- Need: 400 a year, sixteen to a drone.
- It is the lower half of a split clamp that holds an arm, a 20 mm aluminium tube, to the drone's centre. Datum: the tube's axis.
- Below: a 2 mm plate whose top face is 12 mm under the axis, with two 3.4 mm holes 26 mm apart across the tube.
- Above: the other half, 33 mm wide and 8 mm long, with 3.4 mm holes in line and its split face 0.3 mm above the axis.
- Bolts: two M3 x 35 socket cap screws, threaded to the head, from under the lower plate. Their nuts sit on an upper plate, 2 mm thick, which lies on the other half.
- Full thrust loads the clamp with up to 260 N, up or down.
- A broken arm is changed outdoors. This half must then stay fixed to the plate, hold the bolts upright for the upper half, and let a new tube slide in endwise.
- Neighbouring arms leave 45 mm across the tube.

The clamp must grip for years under vibration, and a plastic half would creep and slacken. I mill it from 6061, 33 mm wide and 8 mm long to match the upper half, then tumble and anodise it.

Its split face stops 0.3 mm below the axis. With the upper half that leaves a 0.6 mm gap, so the bolts squeeze the tube before the halves meet. The crown under the 20 mm bore is 2 mm thick and rests on the plate.

The last 6 mm of each bolt hole, next to the plate, is tapped M3. Bolts driven from below fix this half and stand on as studs, which stay upright when the nuts above are slack. From the split down to the thread the holes are opened to 3.4 mm. Thread length is two diameters, ample for 130 N a bolt on top of the clamping force.

Both ends of the bore have a 0.5 mm chamfer to lead in a new tube.

CAD program (CadQuery, mm):

```python
"""Root clamp. The half that is screwed to the lower plate; its two bolts stand on as studs for the upper half and the upper plate.
Drawn upside down: the tube's axis is Z, and the lower plate lies on the +Y side."""

import cadquery as cq

ARM_D = 20
CLAMP_W, CLAMP_H, CLAMP_T, CLAMP_GAP, CLAMP_BOLTS = 33, 12, 8, 0.6, 26
CLAMP_LEAD_IN = 0.5
STUD_GRIP = 6  # length of the thread in a root clamp
M3_CLEAR = 3.4


def clamp_blank():
    """What all clamp halves share: the outline, with a lead-in at both ends of the bore."""
    r, end = ARM_D / 2, CLAMP_T / 2
    bore = (
        cq.Workplane("XZ")
        .polyline([
            (0, -end),
            (r + CLAMP_LEAD_IN, -end),
            (r, -end + CLAMP_LEAD_IN),
            (r, end - CLAMP_LEAD_IN),
            (r + CLAMP_LEAD_IN, end),
            (0, end),
        ])
        .close()
        .revolve(360, (0, 0), (0, 1))
    )
    return (
        cq.Workplane("XY", origin=(0, CLAMP_GAP / 2, 0))
        .box(CLAMP_W, CLAMP_H - CLAMP_GAP / 2, CLAMP_T, centered=(True, False, True))
        .edges("|Z")
        .fillet(0.8)
        .cut(bore)
    )


blank = clamp_blank()
clamp = (
    blank.copyWorkplane(cq.Workplane("XZ"))
    .rarray(CLAMP_BOLTS, 1, 2, 1)
    .cboreHole(2 * 1.5, M3_CLEAR, CLAMP_H - STUD_GRIP)
)

result = clamp
```
